A wire feeder rides on a welding robot's elbow, on a small welded steel bracket. This part is the bracket's base, bolted to a sloping machined face on the elbow. Datum: centre of that face's hole pattern; sizes in mm.

- Four M6 threads, 12 deep, at (±15, ±45).
- Two upright steel cheeks, 4 thick and 56 long, are welded on top. Their centrelines run from (−3.7, −19.9) to (47.1, 3.7) and from (−21.9, 19.0) to (28.9, 42.7).
- The M6 screws go in from above after welding.
- Load: the feeder and its bracket, about 4.5 kg, pull with up to 150 N in any direction, 100 above the face and about 55 from the datum toward −x.
- It rides on the arm, so weight counts.
- Spatter and dust.
- 400 a year.

Welding to steel cheeks settles the material: S235, in the same 4 mm as the cheeks, so both heat alike at the weld.

The plate is 74 × 124 mm with 5 mm corners. The 74 mm comes from the cheeks, which stand at an angle and reach from x = −22.7 to 47.9. The plate runs from −24 to 50, so every cheek end stands on metal.

Four 6.6 mm clearance holes match the elbow's threads. An M6x12 screw passes the plate and has 8 mm of thread in the casting. The feeder's pull acts 100 mm up and 55 mm back, a lever of √(100² + 55²) = 114 mm, and tips the bracket with up to 150 × 0.114 = 17.1 N·m. Across the short side of the pattern, 30 mm, that is 17.1 / 0.03 / 2 = 285 N on each screw. Straight lift adds at most 150 / 4 = 38 N, so a screw has some 320 N at most, which is little for M6.

The screw at (15, 45) stands close to a cheek: its 10 mm head clears the cheek's side by only 1 mm, and a 3 mm fillet weld there would keep it from seating. On that side the bead stops 35 mm from the cheek's end at (−21.9, 19.0), 4.4 mm before it comes level with the head; the cheek's other side is welded over its full length. A 3 mm hole at (5.6, 42.9), 8 mm off the cheek's side, shows the welder where to stop. It is cut with the blank, and lies clear of both the bead and the screw's head.

The part is a flat laser-cut blank. It needs no bending and no machining.

The part in OpenSCAD (millimetres):

```openscad
// Bracket foot. The centre of its hole pattern lies at (-47, 0), and its underside at z = 0.

$fn = 96;

CLEAR = 6.6;  // clearance hole for M6
DECK_BOLTS = [for (x = [-32, -62], y = [-45, 45]) [x, y]];
BRACKET_T = 4;
BEAD_STOP = [-41.4, 42.9];  // a hole beside the second cheek: the weld on that side ends level with it, short of a screw's head
BEAD_STOP_D = 3;
CORNER_R = 5;
eps = 0.01;

module rect(x0, x1, y0, y1, r) {
    offset(r = r) offset(delta = -r)
        translate([x0, y0]) square([x1 - x0, y1 - y0]);
}

module drilled(places, d, depth) {
    for (p = places)
        translate([p[0], p[1], -eps]) cylinder(d = d, h = depth + 2 * eps);
}

difference() {
    linear_extrude(BRACKET_T) rect(-71, 3, -62, 62, CORNER_R);
    drilled(DECK_BOLTS, CLEAR, BRACKET_T);
    drilled([BEAD_STOP], BEAD_STOP_D, BRACKET_T);
}
```
